- A glowing arch across the chest of a humanoid robot. It should look like one even band, not a row of dots.
- It lies in the seam between two chest covers with 2.6 mm walls, and its face continues their curved surface. Heights are above the hip axis, widths from the middle.
- Lower cover's edge: passes 80 mm out at height 476, leans inward going up, and is rounded at 61.5 mm into a level crown at 528. The band is bonded here.
- Upper cover's edge: 85 mm out at height 476, rounded at 58.5 mm into a level crown at 536.5. Below 476 the two edges draw together, to about 2 mm apart at height 450 and 1 mm at 440. This cover must come off without the band.
- Behind it 21 white LEDs follow the arch about 11 mm apart, on a board 10 to 16 mm behind the covers' inner side.
- Indoors, no load. 500 a year.

The band has to follow a surface that curves both ways, and it has to scatter light. I print it in milky resin: at 500 a year that saves a mould for a strip only 184 mm wide and 86 mm high.

It is 4 mm thick, against 2.6 mm for the covers. The extra depth lies inside, where it gives the light more milky material to spread in and doesn't show. The LEDs stand about as far behind the band as they are apart, so their cones overlap before they reach it.

The lower edge has the same shape as the cover's edge and is bonded to it. The upper edge stops short of the other cover, so that cover lifts away freely. It is that cover's edge moved in by an even 0.4 mm, of which 0.1 mm of glue and 0.1 mm of print error leave 0.2 mm. A plain copy of the seam's outline doesn't follow the cover so well: the gap is then only 0.15 mm at the crown, which glue and print error use up, and about 0.7 mm round the shoulders. The band is about 8 mm wide at the crown and narrows to about 4 mm at height 476, where the LEDs end. That is too high for the band to end: the seam is still 4.7 mm wide there and stays open below, so from a low seat the last LED would show bare. So the band runs on down to height 450, where it is still about 1.5 mm wide. No LEDs follow it there: 11 mm past the last one it gets only about a fifth of the light, so it would fade out and not look even. Below 476 its face is therefore painted in the covers' colour, opaque, so that the glow ends where the LEDs do.

CAD program (FreeCAD, mm):

```python
"""Light guide."""

import math
import FreeCAD as App
import Part
from FreeCAD import Vector


def spline(points, start, end):
    """A cubic curve through points at even parameters, with the derivatives start and end at its ends."""
    last = len(points) - 1
    factors, parts = [0], [start]
    for i in range(1, last):
        factors.append(1 / (4 - factors[-1]))
        parts.append(((points[i + 1] - points[i - 1]) * 3 - parts[-1]) * factors[-1])
    slopes = [end]
    for i in reversed(range(last)):
        slopes = [parts[i] - slopes[0] * factors[i]] + slopes
    poles = [points[0], points[0] + start * (1 / 3)]
    poles += [points[i] * 2 - points[i + 1] + (slopes[i] * 2 + slopes[i + 1]) * (1 / 3) for i in range(1, last)]
    poles += [points[-1] - end * (1 / 3), points[-1]]
    curve = Part.BSplineCurve()
    curve.buildFromPolesMultsKnots(poles, [4] + [1] * (last - 1) + [4], [float(k) for k in range(last + 1)], False, 3)
    return curve


def cross_section(x, y0, y1, z1, n, mid, slope):
    """The front half of the outline at height x: y0 to y1 wide at mid, and out to z1. n: 2 an ellipse, 3 full, 6 nearly square. It leans in from mid by slope, the draft."""
    y, half, high = (y0 + y1) / 2, (y1 - y0) / 2, z1 - mid
    lean = min(slope * abs(high), 0.6 * half)
    turns = [k * math.pi / 200 for k in range(201)]
    rise = [abs(math.sin(t)) ** (2 / n) if 0 < k < 200 else 0 for k, t in enumerate(turns)]
    fine = [complex(y + (half - lean * r) * math.copysign(abs(math.cos(t)) ** (2 / n), math.cos(t)), mid + high * r) for t, r in zip(turns, rise)]
    run = [0]
    for a, b in zip(fine, fine[1:]):
        run.append(run[-1] + abs(b - a))
    spots = [fine[0]]
    for k in range(1, 12):
        s = run[-1] * k / 12
        i = max(j for j in range(200) if run[j] <= s)
        spots.append(fine[i] + (fine[i + 1] - fine[i]) * (s - run[i]) / (run[i + 1] - run[i]))
    spots.append(fine[-1])
    points = [Vector(p.imag, -p.real, x) for p in spots]
    pace = run[-1] / 12 / math.hypot(lean, high)
    curve = spline(points, Vector(high, lean, 0) * pace, Vector(-high, lean, 0) * pace)
    return Part.Wire([curve.toShape(), Part.LineSegment(points[-1], points[0]).toShape()])


def rounded(s, depth):
    """Rows that close the end s over depth: flat, with an edge of that radius."""
    x, y0, y1, z0, z1, n = s
    out = []
    for f in (0.12, 0.2, 0.3, 0.4, 0.5, 0.6, 0.7, 0.8, 0.87, 0.93, 0.97, 0.99, 1):
        edge = abs(depth) * (1 - f)
        out.append((x + depth * (1 - math.sqrt(1 - f * f)), y0 + edge, y1 - edge, z0 + edge, z1 - edge, n))
    return out


def even(rows):
    """Rows at even steps, on curves that pass through the given ones and never overshoot them: a loft through uneven sections bulges."""
    steps = [math.hypot(b[0] - a[0], max(abs(v - u) for u, v in zip(a[1:5], b[1:5]))) for a, b in zip(rows, rows[1:])]
    rates = [[(v - u) / h for u, v in zip(a, b)] for a, b, h in zip(rows, rows[1:], steps)]
    slopes = [rates[0], *([2 * p * q / (p + q) if p * q > 0 else 0 for p, q in zip(a, b)] for a, b in zip(rates, rates[1:])), rates[-1]]
    out, count = [], min(max(round(sum(steps) / 15), len(rows) + 4), 30)
    for i in range(count):
        s, k = i * sum(steps) / (count - 1), 0
        while k < len(steps) - 1 and s > steps[k]:
            s, k = s - steps[k], k + 1
        t, h = s / steps[k], steps[k]
        out.append([(1 + 2 * t) * (1 - t) ** 2 * a + t * (1 - t) ** 2 * h * p + t * t * (3 - 2 * t) * b + t * t * (t - 1) * h * q
                    for a, b, p, q in zip(rows[k], rows[k + 1], slopes[k], slopes[k + 1])])
    return out


def laid(rows, wall, end, past):
    if wall:
        def slope(k, i):
            a, b = rows[max(k - 1, 0)], rows[min(k + 1, len(rows) - 1)]
            return (b[i] - a[i]) / (b[0] - a[0])

        inner = [(r[0], *(r[i] + wall * math.hypot(1, slope(k, i)) * (1 if i % 2 else -1) for i in range(1, 5)), r[5]) for k, r in enumerate(rows)]
    else:
        inner = rows
    first = (inner[0][0] - past * bool(wall), *inner[0][1:])
    last = (inner[-1][0] - wall, *inner[-1][1:])
    return even([first] + inner[1:-1] + rounded(last, -max(end - wall, 1))[::-1])


def skin_body(skin, wall=0.0, end=36, past=1.0, draft=1.5):
    """The front half of a smooth solid along Z through rows (z, -half, half, back, front, fullness), closed flat at the top with an edge of radius end.
    With wall: the room inside, which runs past the open end and reaches 1 past the middle."""
    rows = laid(skin, wall, end, past)
    mid = -1 if wall else 0
    sections = []
    for k, (x, y0, y1, z0, z1, n) in enumerate(rows):
        a, b = rows[max(k - 1, 0)], rows[min(k + 1, len(rows) - 1)]
        steep = min(math.hypot(1, max(abs(b[1] - a[1]), abs(b[2] - a[2])) / (b[0] - a[0])), 4)
        sections.append(cross_section(x, y0, y1, z1, n, mid, math.tan(math.radians(draft)) * steep))
    return Part.makeLoft(sections, True, False, False, 8)


def front_and_back(rows):
    """Rows are (z, back, front, half width, fullness)."""
    return [(z, -half, half, back, front, n) for z, back, front, half, n in rows]


CHEST_SKIN = front_and_back([(246, -102, 94, 110, 2.5), (280, -118, 110, 127, 2.6), (320, -131, 124, 141, 2.8), (385, -140, 134, 154, 2.8), (450, -140, 137, 155, 2.8),
                             (510, -130, 130, 150, 2.8), (545, -118, 118, 143, 2.8), (596, -111, 111, 139, 2.8)])


def figure(x, corners, inset=0.0):
    """A polygon of corners (y, z, radius) at x, drawn counterclockwise and moved in by inset."""
    points, arcs = [Vector(x, u, v) for u, v, radius in corners], []
    for k, (u, v, radius) in enumerate(corners):
        here = points[k]
        a = (points[k - 1] - here).normalize()
        b = (points[(k + 1) % len(points)] - here).normalize()
        half = math.acos(a.dot(b)) / 2
        middle = (a + b).normalize()
        inward = inset if b.cross(a).x > 0 else -inset
        here = here + middle * (inward / math.sin(half))
        if radius:
            radius -= inward
            arcs.append([here + a * (radius / math.tan(half)), here + middle * (radius / math.sin(half) - radius), here + b * (radius / math.tan(half))])
        else:
            arcs.append([here])
    edges = []
    for arc, after in zip(arcs, arcs[1:] + arcs[:1]):
        if len(arc) > 1:
            edges.append(Part.Arc(*arc).toShape())
        if (arc[-1] - after[0]).Length > 1e-6:
            edges.append(Part.LineSegment(arc[-1], after[0]).toShape())
    return Part.Wire(edges)


def symmetric(*corners):
    """The corners of a figure from those of its right half, from below upward."""
    return [*corners, *[(-u, v, radius) for u, v, radius in reversed(corners)]]


GUIDE_Z = 450  # from here up to 476, where the LEDs end, the face is painted opaque
DRAFT = math.tan(math.radians(0.7))


def arch(out=0.0, light=0):
    """The seam between chest plate and yoke, moved out by so much; over the arch the light guide lies between them."""
    top = out + light
    return symmetric((180, 220, 0), (180, 370 + out, 0), (138 + 0.4 * out, 390 + out, 60), (92 + out, 446 + 0.5 * out, 70), (60 + top, 528 + top, 60))


def below_plate():
    """What the chest plate's window leaves out: it widens toward the front."""
    return Part.makeLoft([figure(x, arch(-1.5), -DRAFT * (x + 1)) for x in (0, 150)], True, True)


def below_yoke(gap=0.4):
    """The yoke's own window, smaller by an even gap; its draft narrows it toward the front."""
    return Part.makeLoft([figure(x, arch(2, 8), DRAFT * (x + 1) + gap) for x in (0, 150)], True, True)


block = Part.makeBox(40, 200, 600 - GUIDE_Z, Vector(100, -100, GUIDE_Z))
band = block.common(below_yoke()).cut(below_plate())
guide = band.common(skin_body(CHEST_SKIN)).cut(skin_body(CHEST_SKIN, 4))

result = guide
Part.show(result)
```
